Behind a lathe turret's casing sit two switches, their cables and a breather. They need a cover against coolant and chips that comes off for service.

Coordinates: x to the working side and z up from the turret's axis, depth from the casing's rear face.
- M6 threads in that face: (70, −78), (92, 98), (6, 106).
- Inside: switches on their bracket, x 69 to 92, z −60 to 20, up to 67 mm deep, with spare cable behind them; breather at (47, 115).
- Neighbours: a motor up to x = −8 above z = 55; a motor plate up to x = 56 and z = 54; its belt's tension block, up to x = 57 from z = −79 to −45. The casing ends at x = 104 and z = 145.
- Open casing screw holes, 17 mm across, at (89, 126) and (90, −84): keep them outside the seal.
- Two M12 cable glands leave rearward. An earth screw, M5, is needed, and an 18 mm plugged opening on top.

The breather must breathe, and leaked coolant must get out. It should survive a 100 N push. 200 a year.

The space is an L between motor, motor plate and casing edge. At 200 a year, sand casting gives that shape in one piece with a pattern that pays; a folded box would need welded corners. A356 keeps it light to lift off.

The outline stays 3 clear of motor and plate, and 2 clear of the tension block. The walls are nominally 7 and the end 6, with 1° of draft. It is 116 long, so about 43 remains behind the switches for cable.

A groove in the rim, 3 wide and 1.5 deep, takes a 2 mm O-ring. It runs inside the three screws and the casing's open holes, so none of them needs sealing. The M6 screws sit in deep counterbores with 28 of metal under their heads, so short ones will do.

The glands' holes are in the end wall; the earth thread is in the thick side. A 5 hole at the lowest point drains the room and lets the breather work.

The part in CadQuery (millimetres):

```python
"""Rear cover. Origin: the turret's axis, in the casing's rear face; x to the working side, y down, z rearward (the depth)."""

import cadquery as cq

DRAFT = 1
SPOT_FACE = 2
PITCH = {3: 0.5, 4: 0.7, 5: 0.8, 6: 1, 8: 1.25, 10: 1.5, 12: 1.75}
CLEAR = {3: 3.4, 4: 4.5, 5: 5.5, 6: 6.6, 8: 9, 10: 11}
SINK = {5: 9.5, 6: 11, 8: 14, 10: 17}
FACE_DEEP = 1.5
FACE_WIDE = 3
TOP_Z = 145
CASING_END_Y = 518
SPLIT_X = -5
HOOD = [(SPLIT_X, 57), (59, 57), (59, -88), (88, -88), (103, -73), (103, 121), (91, 123), (67, TOP_Z - 1), (13, TOP_Z - 1), (SPLIT_X, 127)]  # its leg passes the motor plate
HOOD_OPENING, HOOD_R = [(2, 64), (66, 64), (66, -66), (96, -66), (96, 62), (82, 74), (82, 110), (60, 137), (16, 137), (16, 99), (2, 88)], 10  # round the screws' bosses
HOOD_L, HOOD_WALL, HOOD_END, HOOD_GRIP = 116, 7, 6, 28
HOOD_SCREWS, HOOD_GLANDS = [(70, -78), (92, 98), (6, 106)], [(56, 80), (30, 80)]
WEEP_D, WEEP_X, WEEP_Y = 5, 81, 524  # under the cover: it drains the switches' room, and lets the breather breathe
HOOD_PLUG, EARTH_AT = (40, 617, 141.5), (99.5, 610, 84)
HOOD_PLUG_D, HOOD_PLUG_FACE, EARTH_FACE, EARTH_TAP = 18, 24.5, 11, (5, 11)


def seat(x, y, z):
    """A place on the turret, in the rear cover's frame."""
    return (x, -z, y - CASING_END_Y)


HOOD_PLUG_SEAT, EARTH_SEAT, WEEP_SEAT = seat(*HOOD_PLUG), seat(*EARTH_AT), seat(WEEP_X, WEEP_Y, HOOD[2][1])  # on the rear cover
WEEP_L = HOOD_OPENING[2][1] - HOOD[2][1] + 2


def rounded(points, radius):
    """A closed outline of (x, z) points with rounded corners, ready to extrude."""
    wire = cq.Wire.makePolygon([cq.Vector(x, -z, 0) for x, z in reversed(points)], close=True)
    return cq.Workplane("XY").add(wire.fillet2D(radius, wire.Vertices())).toPending()


def hood_outside():
    """Parted at the rim."""
    return rounded(HOOD, 4).extrude(HOOD_L, taper=DRAFT)


def hood_opening():
    return rounded(HOOD_OPENING, HOOD_R)


def seal_track():
    """The groove of the O-ring in the rim; the cover's screws and the casing's counterbores stay outside it."""
    outer, inner = [
        hood_opening().offset2D(HOOD_WALL / 2 + side * FACE_WIDE / 2).extrude(FACE_DEEP)
        for side in (1, -1)
    ]
    return outer.cut(inner)


def hood_room():
    return (
        hood_opening()
        .extrude(HOOD_L - HOOD_END, taper=DRAFT)
        .faces(">Z")
        .edges()
        .fillet(2)
    )


def plug_hole():
    x, y, z = HOOD_PLUG_SEAT
    plane = cq.Workplane("XZ", origin=(x, y - SPOT_FACE, z))
    face = plane.circle(HOOD_PLUG_FACE / 2).extrude(-SPOT_FACE)
    hole = cq.Workplane("XZ", origin=(x, y - SPOT_FACE, z)).circle(HOOD_PLUG_D / 2).extrude(-(SPOT_FACE + HOOD_WALL))
    return face.union(hole)


def earth_hole():
    """The spot face, the thread and the tapping drill with its point, revolved about x."""
    d, depth = EARTH_TAP
    core, end = round(d - PITCH[d] + 0.01, 1), depth + 3 * PITCH[d]
    return (
        cq.Workplane("XY", origin=EARTH_SEAT)
        .polyline([
            (SPOT_FACE, 0),
            (SPOT_FACE, EARTH_FACE / 2),
            (0, EARTH_FACE / 2),
            (0, d / 2),
            (-depth, d / 2),
            (-depth, core / 2),
            (-end, core / 2),
            (-end - 0.3 * core, 0),
        ])
        .close()
        .revolve(360, (0, 0, 0), (1, 0, 0))
    )


weep = cq.Workplane("XZ", origin=WEEP_SEAT).circle(WEEP_D / 2).extrude(WEEP_L)

cover = (
    hood_outside()
    .cut(hood_room())
    .cut(seal_track())
    .cut(weep)
    .faces(">Z")
    .workplane(origin=(0, 0, 0))
    .pushPoints([(x, -z) for x, z in HOOD_SCREWS])
    .cboreHole(CLEAR[6], SINK[6], HOOD_L - HOOD_GRIP)
    .pushPoints([(x, -z) for x, z in HOOD_GLANDS])
    .hole(12, HOOD_END)  # M12 x 1.5
    .cut(plug_hole())
    .cut(earth_hole())
)

result = cover
```
